The upper housing of a spraying robot overhangs the hull above the tracks. On the left side one part must close the overhang from below and hold the housing.

Heights are from the top of the hull's side rail, widths from the machine's centreline, lengths from the part's middle.
- The rail's top runs from 558.5 to 598.5 mm wide.
- The housing's side wall has its inner face at 748 mm. Its end walls have feet that reach in to 845 mm from the middle.
- Six M6 screws pass through that wall at ±360, ±570 and ±780 mm, 28 mm up.
- Housing and frame are weldments, each true to 2 mm. The housing is lowered on from above.
- Two lugs stand on the rail from 668 to 728 mm toward the front, out to 593.5 mm.
- The load is 470 N at the outer edge, jolts included.
- The same blank should serve the right side, turned round. This version: 20 a year.

Two welded structures must meet here, so the shelf has to forgive their errors. It is one strip of 1.5 mm DC01, laser-cut, bent and welded onto the rail. It is 1,682 mm long and 183 mm wide, which leaves 3 mm to the side wall and 4 mm to each end foot for shims and play.

The outer edge turns up into a 46 mm lip that takes the screws. Its slots, 16 x 8 mm, let an M6 screw move 5 mm either way along the machine. At each end of the lip a 40 mm wide tab leans inward by 20 degrees and guides the housing on.

The sheet overhangs the hull by about 145 mm. Two 70 mm notches leave 1,542 mm of its length held at the rail, and 470 N × 145 mm over that gives 118 MPa in the flat sheet. DC01 may yield from 140 MPa, so it holds, with a margin of 1.19.

A notch clears the lugs. I cut a second at the other end, so the blank fits either side.

The model, in CadQuery:

```python
"""Shelf."""

import math
import cadquery as cq

HULL_W = 1200
HULL_TOP = 820
STEEL_T, ALU_T = 1.5, 2  # sheet; the shelf is bent to an inner radius of its thickness
FRAME_Y = HULL_W / 2 - STEEL_T
BAND_W = 1500
BAND_SCREW_XS, BAND_SCREW_Z = (-780, -570, -360, 360, 570, 780), 848
SHELF_L, SHELF_W, SHELF_LIP = 1682, 183, 46  # the overhang's underside
BAND_GAP = 3
LEAD_IN = (40, 16)
LEAD_IN_ANGLE = 20
SHELF_SLOT = (16, 8)
SHELF_Y = BAND_W / 2 - ALU_T - BAND_GAP
STRUT_FOOT = (-680, 937)
LUG_R = 12
LUG_BASE = 60


def lead_in(radius, angle, beyond=0):
    """A point (y, z) on the tab's bend, or on the flat beyond it."""
    a = math.radians(angle)
    return (
        -2 * STEEL_T + radius * math.cos(a) - beyond * math.sin(a),
        SHELF_LIP + radius * math.sin(a) + beyond * math.cos(a),
    )


half = SHELF_L / 2
shelf = (  # its lip's outside lies on y = 0
    cq.Workplane("YZ")
    .moveTo(-SHELF_W, 0)
    .lineTo(-2 * STEEL_T, 0)
    .tangentArcPoint((0, 2 * STEEL_T), relative=False)
    .lineTo(0, SHELF_LIP)
    .lineTo(-STEEL_T, SHELF_LIP)
    .lineTo(-STEEL_T, 2 * STEEL_T)
    .tangentArcPoint((-2 * STEEL_T, STEEL_T), relative=False)
    .lineTo(-SHELF_W, STEEL_T)
    .close()
    .extrude(half, both=True)
)

inner, outer = STEEL_T, 2 * STEEL_T
for start in (half, LEAD_IN[0] - half):  # a tab at each end guides the housing on
    tab = (
        cq.Workplane("YZ", origin=(start - LEAD_IN[0], 0, 0))
        .moveTo(*lead_in(outer, 0))
        .threePointArc(lead_in(outer, LEAD_IN_ANGLE / 2), lead_in(outer, LEAD_IN_ANGLE))
        .lineTo(*lead_in(outer, LEAD_IN_ANGLE, LEAD_IN[1]))
        .lineTo(*lead_in(inner, LEAD_IN_ANGLE, LEAD_IN[1]))
        .lineTo(*lead_in(inner, LEAD_IN_ANGLE))
        .threePointArc(lead_in(inner, LEAD_IN_ANGLE / 2), lead_in(inner, 0))
        .close()
        .extrude(LEAD_IN[0])
    )
    shelf = shelf.union(tab)

slots = (
    cq.Workplane("XZ")
    .pushPoints([(x, BAND_SCREW_Z - HULL_TOP) for x in BAND_SCREW_XS])
    .slot2D(*SHELF_SLOT)
    .extrude(STEEL_T)
)
notches = (  # round the strut lugs
    cq.Workplane("XY")
    .pushPoints([(end * (STRUT_FOOT[0] + LUG_R - LUG_BASE / 2), -SHELF_W) for end in (-1, 1)])
    .rect(LUG_BASE + 10, 2 * (FRAME_Y - 1 - SHELF_Y + SHELF_W))
    .extrude(STEEL_T)
    .edges("|Z")
    .fillet(2)
)

result = shelf.cut(slots).cut(notches)
```
